This part closes the back of a servo motor's housing, holds the rear bearing and carries the holding brake. Datum: the housing's rear face, z rearward; seen from behind, x right, y up.

- Housing: bore 116 H7; 4 mm dowel at (−34, 56.5); four M5 screws from the front at (34, 56.5) and its quarter turns, reaching z 7.5.
- Bearing 47 × 14, z −24 to −10, sliding, 450 N across; a 2 mm spring washer behind it.
- Brake magnet, 83.9 round, seated at z −5; three M4 on a 74 circle from 45°; 10 N m. Its leads pass at (0, 31.5) to a socket 8 wide at (−8.5, 40), in front.
- Rear housing: seat at z 12, spigot 95.9 × 5, four M4 on a 115 circle at 45°, dowel at (36.5, −46.5).
- A 28.5 mm hub passes through.

M8 heads pass the corners on a 145 circle. Coolant spray, about 80 °C. 12,000 a year.

Bearing, brake and two housings meet here, so I die cast the shape in A380 and turn the seats from both sides. The front spigot is 115.97 mm, close in the H7 bore because it lines up the bearing, and has an O-ring groove.

The brake's seat lies 17 mm ahead of the rear face, so the middle becomes a dish with a 4 mm floor. An 84 mm pocket, 3 deep, centres the magnet. Bosses in front of the floor give its M4 screws 10 mm of thread, and a small cradle there locates the socket.

The bearing seat is a plain 47 mm bore, so the bearing can slide. At 60 K above room temperature it grows 0.03 mm more than the steel ring, so a groove 2 wide and 1.25 deep takes an O-ring that stops the ring from turning. The corners are recessed to 41 mm from the centre lines for the M8 heads. Pockets in the back keep the casting's walls even.

The model, in FreeCAD:

```python
"""Rear shield."""

import FreeCAD as App
import Part
from FreeCAD import Vector
from math import cos, radians, sin, tan

FRAME = 130
FLANGE_T = 14
HOUSING_L = 108
SHIELD_T = 12
X_SHIELD = FLANGE_T + HOUSING_L
NOTCH, NOTCH_BEVEL = 41, 49  # corner recesses, which clear the heads of the mounting bolts
STOCK = 0.5  # on the machined faces of die castings
DRAFT_OUT = 1.5
DRAFT_IN = 3
LEAD, CAST_R = 0.5, 0.6  # lead-in chamfer, inside corners of castings
PLAY = 0.1
PITCH = {2: 0.4, 3: 0.5, 4: 0.7, 5: 0.8, 6: 1.0}
GROOVE_W = 2.6
GROOVE_DEPTH = 1.5
GROOVE_AT = 1.2
SPIGOT_L = 6
SPIGOT_PLAY = 0.03  # on the front spigot, which lines up the bearing
WEB = 4
TIE_AT = (34, 56.5)
DOWEL_D = 4
DOWEL_IN = 6
DOWEL_AT, REAR_DOWEL_AT = (-TIE_AT[0], TIE_AT[1]), (36.5, -46.5)
REAR_BEARING = (20, 47, 14)
X_REAR_BEARING = 98
CREEP_GROOVE = (2, 1.25, 4)
WAVE_GAP = 2
STATOR_D = 116
DISH_FLOOR, DISH_R, REAR_BOSS_R, SHIELD_HOLE_R = -5, 44, 27.5, 16
REAR_SPIGOT_D = 96
BRAKE_LEAD_D, BRAKE_LEAD_AT = 6, 31.5
BRAKE_D = 84
BRAKE_PCD = 74
YOKE_SCREWS_FROM = 45
REAR_PCD = 115
BRAKE_SOCKET = (8, 15, 6)
BRAKE_SOCKET_AT = (-8.5, 40)
CRADLE_T = 2.5
CRADLE_H = 2
ORIGIN, Z_AXIS = Vector(0, 0, 0), Vector(0, 0, 1)


def polar(r, angle):
    return r * cos(radians(angle)), r * sin(radians(angle))


def bolt_circle(d, count, start):
    return [polar(d / 2, start + 360 * k / count) for k in range(count)]


def pinwheel(x, y):
    return [(x, y), (-y, x), (-x, -y), (y, -x)]


TIE_HOLES = pinwheel(*TIE_AT)
REAR_HOLES = bolt_circle(REAR_PCD, 4, 45)
YOKE_HOLES = bolt_circle(BRAKE_PCD, 3, YOKE_SCREWS_FROM)


def contour(points, radii, inset=0):
    """Closed wire in XY with a radius for each corner; inset moves a rounded, counterclockwise one inwards."""
    count, corners, edges = len(points), [], []
    for k, r in enumerate(radii):
        before, corner, after = [Vector(*points[(k + i) % count], 0) for i in (-1, 0, 1)]
        if not r:
            corners.append([corner])
            continue
        u, v = (corner - before).normalize(), (after - corner).normalize()
        out_u, out_v = Vector(u.y, -u.x, 0), Vector(v.y, -v.x, 0)
        turn = 1 if u.cross(v).z > 0 else -1
        length = r * tan(u.getAngle(v) / 2)
        start, end = corner - u * length, corner + v * length
        centre = start - out_u * (turn * r)
        middle = centre + (out_u + out_v).normalize() * (turn * r - inset)
        corners.append([start - out_u * inset, middle, end - out_v * inset])
    for k, corner in enumerate(corners):
        if len(corner) == 3:
            edges.append(Part.Arc(*corner).toShape())
        edges.append(Part.LineSegment(corner[-1], corners[(k + 1) % count][0]).toShape())
    return Part.Wire(edges)


def rectangle(width, length, x, y):
    """Corners of a rectangle about (x, y)."""
    w, h = width / 2, length / 2
    return [(x - w, y - h), (x + w, y - h), (x + w, y + h), (x - w, y + h)]


def drafted(points, radius, z, height, taper):
    """A prism with rounded corners that starts at z; a positive taper narrows it."""
    radii = [radius] * len(points)
    root = contour(points, radii)
    tip = contour(points, radii, abs(height) * tan(radians(taper)))
    return Part.makeLoft([root.translated(Vector(0, 0, z)), tip.translated(Vector(0, 0, z + height))], True, True)


def revolved(points, radii):
    """Solid of revolution about z from points (r, z)."""
    section = contour(points, radii)
    section.rotate(ORIGIN, Vector(1, 0, 0), 90)
    solid = Part.Face(section).revolve(ORIGIN, Z_AXIS, 360)
    if solid.Volume < 0:
        solid.reverse()
    return solid


def half_section(*points, radius=0):
    """A half section revolved about z; radius rounds the corners that lie between its two ends."""
    low, high = min(z for _, z in points), max(z for _, z in points)
    return revolved(points, [radius if r > 0 and low + 0.01 < z < high - 0.01 else 0 for r, z in points])


def spigot(d, root, tip, play=PLAY):
    """Contour of a spigot with its O-ring groove, from the tip to the root."""
    r, way = (d - play) / 2, 1 if tip > root else -1
    near, far = root + way * GROOVE_AT, root + way * (GROOVE_AT + GROOVE_W)
    floor = d / 2 - GROOVE_DEPTH
    return [(r - LEAD, tip), (r, tip - way * LEAD), (r, far), (floor, far), (floor, near), (r, near), (r, root)]


def blind_hole(d, depth, thread=0):
    """Solid of a hole that goes down from z = 0 and ends in the drill's point; thread: its tapped length."""
    r = (d - PITCH[d]) / 2 if thread else d / 2
    mouth = [(d / 2, 0), (d / 2, -thread), (r, -thread)] if thread else [(r, 0)]
    return half_section((0, 0), *mouth, (r, -depth), (0, -depth - r / tan(radians(59))))


def cross_outline(width):
    """The square with recessed corners that housing and shield share."""
    corner = [(width / 2, NOTCH), (NOTCH_BEVEL, NOTCH), (NOTCH, NOTCH_BEVEL), (NOTCH, width / 2)]
    return [pinwheel(*p)[k] for k in range(4) for p in corner]


REAR_BOSS_END = X_REAR_BEARING - X_SHIELD - 1
WAVE_SEAT = X_REAR_BEARING + REAR_BEARING[2] + WAVE_GAP - X_SHIELD
SHIELD_SPIGOT = spigot(STATOR_D, 0, -SPIGOT_L, SPIGOT_PLAY)
SHIELD_SEAT = [(REAR_BEARING[1] / 2 + LEAD, REAR_BOSS_END), (REAR_BEARING[1] / 2, REAR_BOSS_END + LEAD), (REAR_BEARING[1] / 2, WAVE_SEAT), (SHIELD_HOLE_R, WAVE_SEAT)]
SHIELD_DISH = [(REAR_SPIGOT_D / 2 + LEAD, SHIELD_T), (REAR_SPIGOT_D / 2, SHIELD_T - 2 * LEAD), (REAR_SPIGOT_D / 2, SHIELD_T - SPIGOT_L),
               (DISH_R, SHIELD_T - SPIGOT_L), (DISH_R, DISH_FLOOR + 3), (BRAKE_D / 2 + LEAD, DISH_FLOOR + 3), (BRAKE_D / 2, DISH_FLOOR + 3 - LEAD),
               (BRAKE_D / 2, DISH_FLOOR), (SHIELD_HOLE_R, DISH_FLOOR)]
CREEP_R, CREEP_AT = REAR_BEARING[1] / 2 + CREEP_GROOVE[1], X_REAR_BEARING + CREEP_GROOVE[2] - X_SHIELD
YOKE_BOSS_END, REAR_THREAD, REAR_DRILL = -15, 7.5, 9


def shield_coring():
    """A pocket in the back of each arm, which keeps the casting's walls even."""
    back, depth = SHIELD_T + STOCK, 7
    pocket = drafted(rectangle(23, 2 * NOTCH - 7, FRAME / 2 - 15, 0), 2, back, -depth, DRAFT_IN)
    pockets = Part.makeCompound([pocket.rotated(ORIGIN, Z_AXIS, 90 * k) for k in range(4)])
    # what stays: the seat of the rear housing, and the bosses of the holes
    seat_r = STATOR_D / 2 - WEB - 1.5
    stays = [Part.makeCone(seat_r + depth * tan(radians(DRAFT_IN)), seat_r, depth, Vector(0, 0, back - depth))]
    for x, y in pinwheel(TIE_AT[0] + 2, TIE_AT[1] + 2):
        stays.append(drafted(rectangle(13, 13, x, y), 4, back, -depth, -DRAFT_IN))
    stays.append(drafted(rectangle(11, 11, DOWEL_AT[0] - 2, DOWEL_AT[1] + 2), 3, back, -depth, -DRAFT_IN))
    stays.append(drafted(rectangle(8, 8, *REAR_DOWEL_AT), 3, back, -depth, -DRAFT_IN))
    return pockets.cut(stays)


def yoke_slot(r, z):
    """Outline of a boss for a brake screw, on the x axis."""
    inner, outer = BRAKE_PCD / 2 - 9, BRAKE_PCD / 2
    return Part.Wire([
        Part.LineSegment(Vector(inner, -r, z), Vector(outer, -r, z)).toShape(),
        Part.Arc(Vector(outer, -r, z), Vector(outer + r, 0, z), Vector(outer, r, z)).toShape(),
        Part.LineSegment(Vector(outer, r, z), Vector(inner, r, z)).toShape(),
        Part.Arc(Vector(inner, r, z), Vector(inner - r, 0, z), Vector(inner, -r, z)).toShape(),
    ])


def shield_casting():
    floor, rim, seat = DISH_FLOOR - WEB, STATOR_D / 2 + STOCK, REAR_BEARING[1] / 2 - STOCK
    trough_in, trough_out, trough_top = DISH_R + WEB, STATOR_D / 2 - WEB, SHIELD_T - SPIGOT_L - WEB + 1
    casting = drafted(cross_outline(FRAME), 1, -STOCK, SHIELD_T + 2 * STOCK, DRAFT_OUT)
    casting = casting.fuse(half_section((0, 2), (rim + 3, 2), (rim + 3, -STOCK), (rim + 0.25, -STOCK), (rim, -SPIGOT_L), (0, -SPIGOT_L), radius=CAST_R))
    casting = casting.fuse(half_section((0, 0), (trough_in + 0.5, 0), (trough_in, floor), (REAR_BOSS_R + 0.7, floor), (REAR_BOSS_R, REAR_BOSS_END), (0, REAR_BOSS_END), radius=1))
    casting = casting.removeSplitter()
    trough = [(trough_in, floor), (trough_out, floor), (trough_out - 0.7, trough_top), (trough_in + 0.7, trough_top)]
    casting = casting.cut(revolved(trough, [0, 0, 1, 1]))

    # bosses for the brake's screws, tied to the bearing boss
    boss_r = 8.5 / 2
    tip_r = boss_r - (floor - YOKE_BOSS_END) * tan(radians(DRAFT_IN))
    boss = Part.makeLoft([yoke_slot(boss_r, floor), yoke_slot(tip_r, YOKE_BOSS_END)], True, True)
    bosses = [boss.rotated(ORIGIN, Z_AXIS, YOKE_SCREWS_FROM + 120 * k) for k in range(3)]

    # cradle for the brake's socket
    x, y = BRAKE_SOCKET_AT
    inside = BRAKE_SOCKET[0] + 2 * PLAY
    cradle = drafted(rectangle(inside + 2 * CRADLE_T, 2 * CRADLE_T, x, y), 1, floor, -CRADLE_H, 0)
    cradle = cradle.cut(Part.makeBox(inside, 2 * CRADLE_T, CRADLE_H, Vector(x - inside / 2, y, floor - CRADLE_H)))
    casting = casting.fuse(bosses + [cradle]).removeSplitter()

    casting = casting.cut(shield_coring())
    # cored, and cut to size afterwards
    casting = casting.cut([Part.makeCone(1.4, 1.9, 9, Vector(x, y, SHIELD_T + STOCK - 9)) for x, y in TIE_HOLES + [DOWEL_AT]])
    mouth, step, hole = REAR_SPIGOT_D / 2 - STOCK, SHIELD_T - SPIGOT_L + STOCK, SHIELD_HOLE_R - STOCK
    casting = casting.cut(half_section(
        (0, SHIELD_T + STOCK), (mouth + 0.2, SHIELD_T + STOCK), (mouth - 0.2, step), (DISH_R - 0.3, step), (DISH_R - 0.8, DISH_FLOOR + 3 + STOCK),
        (BRAKE_D / 2 - 0.4, DISH_FLOOR + 3 + STOCK), (BRAKE_D / 2 - 0.7, DISH_FLOOR + STOCK), (hole + 0.1, DISH_FLOOR + STOCK), (hole - 0.2, WAVE_SEAT - STOCK),
        (seat - 0.4, WAVE_SEAT - STOCK), (seat + 0.25, REAR_BOSS_END), (0, REAR_BOSS_END), radius=CAST_R))
    return casting.removeSplitter()


shield = shield_casting()
shield = shield.cut(half_section(*SHIELD_SPIGOT, (FRAME, 0), (FRAME, -SPIGOT_L)))
shield = shield.cut(half_section((0, REAR_BOSS_END), *SHIELD_SEAT, *SHIELD_DISH[::-1], (FRAME, SHIELD_T), (FRAME, SHIELD_T + 1), (0, SHIELD_T + 1)))
shield = shield.cut(Part.makeCylinder(CREEP_R, CREEP_GROOVE[0], Vector(0, 0, CREEP_AT)))

holes = [Part.makeCylinder(5 / 2, SHIELD_T, Vector(x, y, 0)) for x, y in TIE_HOLES]
holes += [Part.makeCylinder(4 / 2, DISH_FLOOR - YOKE_BOSS_END, Vector(x, y, YOKE_BOSS_END)) for x, y in YOKE_HOLES]
holes.append(Part.makeCylinder(BRAKE_LEAD_D / 2, WEB, Vector(0, BRAKE_LEAD_AT, DISH_FLOOR - WEB)))
holes += [blind_hole(4, REAR_DRILL, REAR_THREAD).translated(Vector(x, y, SHIELD_T)) for x, y in REAR_HOLES]
holes.append(blind_hole(DOWEL_D, DOWEL_IN + 1).translated(Vector(*REAR_DOWEL_AT, SHIELD_T)))
holes.append(Part.makeCylinder(DOWEL_D / 2, SHIELD_T, Vector(*DOWEL_AT, 0)))
shield = shield.cut(holes)

result = shield.removeSplitter()
Part.show(result)
```
